The back of a benchtop steam autoclave needs a closing panel that also holds the mains entry and a cooling fan. Positions are (x, z) in mm, from the cabinet's left side seen from the front, and from the bench.

- It stands on the base at z 43, under the cabinet's top at z 540, between side walls 717 apart.
- Base: M4 threads at x 90, 360 and 630, 16 mm in front of the panel's outer face.
- The cabinet's rear lip lies on the outside down to z 516. M4 screws come through it from behind at x 90, 360 and 630, z 526.
- An 80 mm fan sits inside at (640, 430), with 4.8 mm screws on a 71.5 mm square. Air must pass, fingers must not.
- M12 main switch at (660, 170), M16 cord gland at (660, 95), M12 air filter holder at (116, 424), M4 earth stud at (615, 95).
- The heaviest of these weighs 90 g.
- Hands touch the edges when the machine is lifted.
- 400 a year.

Nothing heavier than a 90 g switch hangs here, so 1 mm DC01 steel is enough, laser cut, folded and powder coated. A flat sheet of 716 by 496 mm in that thickness would flap, so all four edges are folded forward by 25 mm. The bottom flange also takes the three base screws. At 717 mm the panel would have no room between the side walls: four coated faces, two on the panel and two on the walls, take about 0.08 mm each, so it would come out 0.3 mm too wide before any error in the folds. It is therefore 716 mm wide, 0.5 mm less at each side, which leaves 0.7 mm for the folds. The height is 496 mm for the same reason: at 497 mm, the coats on base, panel and cabinet would hold the cabinet's top 0.3 mm up.

The cabinet's screws need threads at the top. An M4 thread has little more than one turn in 1 mm (1 / 0.7), so those holes are 5.4 mm for clinch nuts.

In front of the fan are ten slots, 60 by 4 mm, at 6.5 mm pitch. They open about 24 cm² (10 × 60 × 4 mm) and keep fingers off the fan: for a 4 mm slot ISO 13857 asks 2 mm to the moving part, and the rotor turns about 3 mm behind the outer face. Eight slots of 5 mm would open as much, but a fingertip reaches further into them, and they would need 10 mm of distance, 7 mm more than there is. The fittings get 0.5 mm of clearance: 12.5 mm holes for M12 and 16.5 for M16.

The rim and the slots are brushed to a break of 0.25 mm before coating, because people put their hands on them.

The model, in FreeCAD:

```python
"""Rear panel."""

import math

import FreeCAD as App
import Part
from FreeCAD import Vector

WIDTH, DEPTH, TOP, UNDER = 719, 670, 541, 40
SKIN, PLATE, BASE_T, REAR_PLATE, FLANGE = 1, 2, 3, 1, 25
FLOOR = UNDER + BASE_T
ROOM = 1  # left in width and in height for powder coat and errors in the folds
REAR_FOOT_SCREWS = [(x, DEPTH - 17) for x in (90, 360, 630)]
REAR_TOP_SCREWS = [(x, TOP - 15) for x in (90, 360, 630)]
CLINCH_HOLE = 5.4  # for M4 self-clinching nuts
EDGE_BREAK = 0.25  # brushed onto the cut edges of the outer panels, which are gripped to lift the unit
AX, AZ = 301, 295
BORE_R, WALL = 190.5, 3
SHELL_R = BORE_R + WALL
SOCKET_H = 18
PORTS = {"left probe": (-13, 70), "right probe": (13, 70), "thermostat": (-23, 115), "sensor": (23, 115),
         "transducer": (-45, 80), "interlock": (-65, 80), "air": (-55, 118), "vent": (40, 80), "gauge": (65, 115),
         "water": (180, 112), "electrode": (190, 72)}  # degrees from the top, y
ELBOW_R = 14
FAN, BREAKER, INLET = (640, 430), (660, 170), (660, 95)
REAR_EARTH = (615, 95)
FAN_SCREWS = [(dx, dz) for dx in (-35.75, 35.75) for dz in (-35.75, 35.75)]  # 80 mm fan, holes at 71.5


def rod(d, a, b):
    way = Vector(*b) - Vector(*a)
    return Part.makeCylinder(d / 2, way.Length, Vector(*a), way)


def pan(length, width, t, high):
    """Sheet on z = 0 with walls of this height folded up on all sides, inside radius t."""
    x0, x1, y0, y1 = 2 * t, length - 2 * t, 2 * t, width - 2 * t
    corners = [Vector(x1, y0, 0), Vector(x1, y1, 0), Vector(x0, y1, 0), Vector(x0, y0, 0)]
    sheet = Part.makeBox(x1 - x0, y1 - y0, t, Vector(x0, y0, 0))
    c = math.sqrt(0.5)
    walls = []
    for a, b in zip(corners, corners[1:] + corners[:1]):
        out = (b - a).cross(Vector(0, 0, 1)).normalize()

        def at(u, v):
            return a + out * u + Vector(0, 0, v)

        profile = Part.Wire([
            Part.Arc(at(0, 0), at(2 * t * c, 2 * t - 2 * t * c), at(2 * t, 2 * t)).toShape(),
            Part.LineSegment(at(2 * t, 2 * t), at(2 * t, high)).toShape(),
            Part.LineSegment(at(2 * t, high), at(t, high)).toShape(),
            Part.LineSegment(at(t, high), at(t, 2 * t)).toShape(),
            Part.Arc(at(t, 2 * t), at(t * c, 2 * t - t * c), at(0, t)).toShape(),
            Part.LineSegment(at(0, t), at(0, 0)).toShape(),
        ])
        walls.append(Part.Face(profile).extrude(b - a))
    return sheet.multiFuse(walls).removeSplitter()


def slot(x, z, length, height):
    """Slot along x through the rear plate."""
    r = height / 2
    x0, x1 = x - length / 2 + r, x + length / 2 - r
    y = REAR_FACE
    profile = Part.Wire([
        Part.LineSegment(Vector(x0, y, z - r), Vector(x1, y, z - r)).toShape(),
        Part.Arc(Vector(x1, y, z - r), Vector(x1 + r, y, z), Vector(x1, y, z + r)).toShape(),
        Part.LineSegment(Vector(x1, y, z + r), Vector(x0, y, z + r)).toShape(),
        Part.Arc(Vector(x0, y, z + r), Vector(x0 - r, y, z), Vector(x0, y, z - r)).toShape(),
    ])
    return Part.Face(profile).extrude(Vector(0, -REAR_PLATE, 0))


def bores(d, axis, spots, start, end):
    """Holes along one axis, at spots given in the two other coordinates."""
    return [rod(d, (*s[:axis], start, *s[axis:]), (*s[:axis], end, *s[axis:])) for s in spots]


def port(name, lift):
    angle, y = PORTS[name]
    r = SHELL_R + lift
    return Vector(AX + r * math.sin(math.radians(angle)), y, AZ + r * math.cos(math.radians(angle)))


def around(at, offsets):
    return [(at[0] + a, at[1] + b) for a, b in offsets]


REAR_FACE = DEPTH - SKIN
AIR_AT = port("air", SOCKET_H + ELBOW_R)
AIR_FILTER = (AIR_AT.x, AIR_AT.z)

place = App.Placement(Vector(SKIN + ROOM / 2, REAR_FACE, FLOOR), App.Rotation(Vector(1, 0, 0), 90))
panel = pan(WIDTH - 2 * SKIN - ROOM, TOP - SKIN - FLOOR - ROOM, REAR_PLATE, FLANGE).transformed(place.toMatrix())
panel = panel.cut([slot(FAN[0], FAN[1] + 6.5 * (i - 4.5), 60, 4) for i in range(10)])  # no higher than 4, to keep fingertips off the rotor

# Long edges of the flange tips and the rims of the fan slots, on both sides
cut_edges = []
for e in panel.Edges:
    m = e.CenterOfMass
    on_tip = abs(m.y - (REAR_FACE - FLANGE)) < 0.01
    on_slot = abs(m.x - FAN[0]) < 31 and abs(m.z - FAN[1]) < 32
    if e.Length > REAR_PLATE + 0.01 and (on_tip or on_slot):
        cut_edges.append(e)
panel = panel.makeChamfer(EDGE_BREAK, cut_edges)

holes = []
for d, spots in ((12.5, [AIR_FILTER, BREAKER]), (16.5, [INLET]), (4, [REAR_EARTH]), (5.5, around(FAN, FAN_SCREWS))):
    holes += bores(d, 1, spots, REAR_FACE - REAR_PLATE, REAR_FACE)
holes += bores(4.5, 2, REAR_FOOT_SCREWS, 0, FLOOR + PLATE) + bores(CLINCH_HOLE, 1, REAR_TOP_SCREWS, 0, DEPTH)

result = panel.cut(holes)
Part.show(result)
```
